An operator runs a cutting machine from a standing console. This part frames the screen and carries the hand controls. Heights are from the floor, widths from the console's centre.

- The console's front is flat, 560 wide, from a hinge that ends at 1101 up to a bend at 1614.
- It has an opening 508 wide, from 1154 to 1593 high, which the part must cover.
- The screen sits back in a box, 496 x 360 inside, centred at 1408. The box is permanently joined to the part's back.
- Four M4 studs, welded to the part's back, hold it to the console's front, with nuts inside. They stand 265 either side of the centre, at 1141 and 1591 high.
- Four standard 22 mm controls to IEC 60947-5-1: an emergency stop with a 40 mm mushroom, two red push buttons and a key switch, with 30 mm collars. Their contact blocks, 30 x 42, must fit in the opening under the box.
- The stop gets hit hard and must not be confused with its neighbours.
- 200 a year.

A flat plate of DC01 covers the opening, cut by laser with all its holes. It is 3 mm thick, so that a blow on the stop doesn't make it flex like the thin sheet behind.

It is 560 x 492 mm, from 1120 to 1612 high. That laps the opening by 26 mm at the sides, 34 below and 19 above, and clears both hinge and bend. The window is 496 x 360 mm, level with the inside of the screen's box, so there is no step to collect dust.

The controls sit in one row at 1184, where their contact blocks have room under the box. The holes are 22.3 mm and 90 apart, which leaves 55 mm between the mushroom and the next collar if the stop takes an end place. Distance alone doesn't set the stop apart, as the push buttons are red too. So a yellow disc, 60 mm across with a 22.3 mm hole, goes under the stop's collar. It reaches 10 mm past the mushroom all round, ends 14 mm below the window and stays 45 mm clear of the next collar.

Outline and window edges are broken by 0.3 mm for the hand. The control holes stay as cut, since the collars cover them.

The model, in CadQuery:

```python
"""Bezel. The origin is the middle of the lower edge, on the back face, 1120 above the floor; y points up and z toward the operator."""

import cadquery as cq

PLATE = 3
EDGE_BREAK = 0.3
CON_W = 560
BEZEL_Z = 1120
BEZEL_H = 492
WELL_W = 496
WELL_H = 360
WELL_Z = 1408
BUTTON_XS = (-190, -100, -10, 80)
BUTTON_Z = 1184
BUTTON_HOLE = 22.3

well = (
    cq.Workplane("XY")
    .center(0, WELL_Z - BEZEL_Z)
    .rect(WELL_W, WELL_H)
    .extrude(PLATE)
    .edges("|Z")
    .fillet(2)
)

bezel = (
    cq.Workplane("XY")
    .center(0, BEZEL_H / 2)
    .rect(CON_W, BEZEL_H)
    .extrude(PLATE)
    .edges("|Z")
    .fillet(4)
    .cut(well)
    .faces("|Z")
    .edges()
    .chamfer(EDGE_BREAK)
)

bezel = (
    bezel.faces(">Z")
    .workplane(origin=(0, 0, PLATE))
    .pushPoints([(x, BUTTON_Z - BEZEL_Z) for x in BUTTON_XS])
    .hole(BUTTON_HOLE)  # IEC 60947-5-1, 22 mm; a yellow disc goes under the stop's collar
)

result = bezel
```
